The rod links an air piston to two levers in a small gripper, over a 13 mm stroke. Lengths count forward from its rear end, where the piston's 1.8 mm web bears.

An M5 x 25 screw through that web holds the piston. It must also draw down the return spring, which is 21.5 mm longer when free. Up to 4.2 mm the rod passes 10 mm holes, and an O-ring of 9.5 x 1.5 mm seals on it there. It runs in a 14 mm bush, which lies from 49.5 to 55.5 mm when the rod is back, and through a 14 x 20 x 4 mm lip seal, which its rear end enters first.

At 61.6 mm a 4 x 14 mm hardened pin crosses it. Two rollers, each 4.2 mm long, sit on the pin, inside lever forks 13.4 mm wide that tilt 21.5 degrees. The front end runs in a well 15 mm wide, with its floor at 56.5 mm, and may reach 6 mm past the pin. The rod mustn't turn. Pull: up to 569 N; push: up to 492 N. Annual quantity: 400.

A lip seal and a bush need a smooth, rust-free surface, and the part needs much cutting, so it's free-machining stainless 303: turned, milled, then ground to 13.97 mm.

The rear neck is 9.97 mm across and 4.3 mm long. After a step to 13.07 mm, a 20 degree ramp rises to the full diameter and lets the seal slide on unharmed. The M5 thread is 24.5 mm deep. The screw reaches 25 - 1.8 = 23.2 mm into it, so with the spring free, 1.7 mm is still in the rod: two turns, less the tip's chamfer, enough to start drawing it down.

The front head is 17 mm round, with flats 14.8 mm apart that can't turn in the 15 mm well. A clevis slot of 8.8 mm takes both rollers and leaves cheeks of 3 mm in the head. It runs 8 mm behind the pin, to clear the tilted forks. Its last 3.7 mm is in the 13.97 mm shank, where the cheeks are at most 2.6 mm thick; with 19.5 mm² each, they share the pull at about 15 MPa.

The pin slips through the near cheek and is pressed into the far one, up to a shoulder. A 2 mm hole behind it lets it be knocked out.

The part in build123d (millimetres):

```python
"""Piston rod. It stands on its neck; the drive pin goes in from -Y."""

from math import radians, tan
from build123d import *

PITCH = {2: 0.4, 3: 0.5, 4: 0.7, 5: 0.8, 6: 1.0}  # ISO 261 coarse threads
DRILL_POINT = 140
RUN_OUT = 1.6  # pitches of plain hole under a thread
EDGE = 0.3
LEAD_IN = 0.5
SEAL_LEAD, SEAL_RAMP = 1.2, 0.45  # the 20 degree ramp that a seal passes: length, rise
RUN_FIT = 0.03
PRESS_FIT = 0.02
STANDING = (Align.CENTER, Align.CENTER, Align.MIN)
BARREL_L = 57
RING_DEPTH = 2
RING_T = 1.5
REAR_Y = -BARREL_L
COVER_T = 6
NOSE_L = 1.5
PAD_T = 2
PAD_SINK = 1.7
COVER_Y = REAR_Y + RING_DEPTH + RING_T
REAR_PAD_Y = COVER_Y + COVER_T + NOSE_L - PAD_SINK
STROKE = 13
PISTON_L = 11
PISTON_M = 5
PISTON_CBORE_DEPTH = 3.8
PISTON_WEB = 1.8
HOLDER_FLOOR = 1.5
HOLDER_PLAY = 0.1
HOLDER_SINK = 2.7
ROD_D = 14
ROD_NECK_D = 10
ROD_THREAD = 24.5
ROD_TIP = 4.5
ROD_HEAD_D, ROD_HEAD_FLATS, ROD_HEAD_L = 17, 14.8, 8.8
CLEVIS_W, CLEVIS_DEPTH = 8.8, 12.5
PISTON_Y = REAR_PAD_Y + PAD_T
MAGNET_Y = PISTON_Y + PISTON_L
HOLDER_Y = MAGNET_Y - HOLDER_SINK
ROD_Y = PISTON_Y + PISTON_CBORE_DEPTH + PISTON_WEB  # the screw clamps the piston's web on the rod's end
ROD_NECK_L = HOLDER_Y + HOLDER_FLOOR + HOLDER_PLAY - ROD_Y
PIVOT_Y = 28
PIN_D = 4
PIN_PLAY = 0.02
PIN_VENT_D = 2
DRIVE_PIN_L = 14
DRIVE_PIN_Y = PIVOT_Y - STROKE / 2
ROD_L = DRIVE_PIN_Y + ROD_TIP - ROD_Y


def point_length(d):
    """Height of the cone that a drill leaves."""
    return d / 2 / tan(radians(DRILL_POINT / 2))


def turned(outline):
    """A solid of revolution about Z from (radius, z) corners."""
    with BuildPart() as solid:
        with BuildSketch(Plane.XZ):
            with BuildLine():
                Polyline(*outline, close=True)
            make_face()
        revolve(axis=Axis.Z)
    return solid.part


def blind_hole(d, depth, drill, drilled, mouth):
    """A chamfered hole down from z = 0, with the rest of its pilot hole below."""
    return turned([(0, 0), (d / 2 + mouth, 0), (d / 2, -mouth), (d / 2, -depth), (drill / 2, -depth), (drill / 2, -drilled), (0, -drilled - point_length(drill))])


def tapped_hole(m, depth, mouth=EDGE):
    return blind_hole(m, depth, m - PITCH[m], depth + RUN_OUT * PITCH[m], mouth)


def pin_hole(length, width, fit):
    """Down from z = 0 through two cheeks: a slip fit, a press fit, the shoulder, and a hole to knock the pin out."""
    slip, press, vent = (PIN_D + PIN_PLAY) / 2, (PIN_D - fit) / 2, PIN_VENT_D / 2
    return turned([(0, 0), (slip + EDGE, 0), (slip, -EDGE), (slip, -width / 2), (press, -width / 2), (press, -length), (vent, -length), (vent, -width), (0, -width)])


def rims(part, d, z=None):
    """The round edges of diameter d, or those of them at height z."""
    return [e for e in part.edges().filter_by(GeomType.CIRCLE) if abs(2 * e.radius - d) < 1e-4 and (z is None or abs(e.arc_center.Z - z) < 1e-4)]


def mouthed_slot(width, depth, mouth, root=0.0):
    """The section of a slot down from y = 0, with lead-in chamfers and a root radius."""
    with BuildSketch() as slot:
        Rectangle(width, depth, align=(Align.CENTER, Align.MAX))
        if root:
            fillet(slot.vertices().group_by(Axis.Y)[0], root)
        Trapezoid(width + 4 * mouth, 2 * mouth, 45, rotation=180)
    return slot.sketch


def face_at(origin, normal, x_dir):
    return Plane(origin=origin, x_dir=x_dir, z_dir=normal)


d, neck, shoulder = ROD_D - RUN_FIT, ROD_NECK_D - RUN_FIT, ROD_L - ROD_HEAD_L
with BuildPart() as rod:
    with BuildSketch(Plane.XZ):
        with BuildLine():
            Polyline((0, 0), (neck / 2, 0), (neck / 2, ROD_NECK_L), (d / 2 - SEAL_RAMP, ROD_NECK_L), (d / 2, ROD_NECK_L + SEAL_LEAD), (d / 2, shoulder),
                     (ROD_HEAD_D / 2, shoulder), (ROD_HEAD_D / 2, ROD_L), (0, ROD_L), close=True)
        make_face()
    revolve(axis=Axis.Z)
    chamfer(rims(rod, neck, 0) + rims(rod, ROD_HEAD_D, shoulder), EDGE)
    chamfer(rims(rod, ROD_HEAD_D, ROD_L), LEAD_IN)
    Box(2 * ROD_HEAD_D, ROD_HEAD_FLATS, ROD_L, align=STANDING, mode=Mode.INTERSECT)
    add(tapped_hole(PISTON_M, ROD_THREAD), rotation=(180, 0, 0), mode=Mode.SUBTRACT)
    with BuildSketch(face_at((0, 0, ROD_L), (1, 0, 0), (0, 1, 0))):
        add(mouthed_slot(CLEVIS_W, CLEVIS_DEPTH, LEAD_IN))
    extrude(amount=ROD_HEAD_D, both=True, mode=Mode.SUBTRACT)
    with Locations(face_at((0, -ROD_HEAD_FLATS / 2, ROD_L - ROD_TIP), (0, -1, 0), (1, 0, 0))):
        add(pin_hole(DRIVE_PIN_L, ROD_HEAD_FLATS, PRESS_FIT), mode=Mode.SUBTRACT)

result = rod.part
```
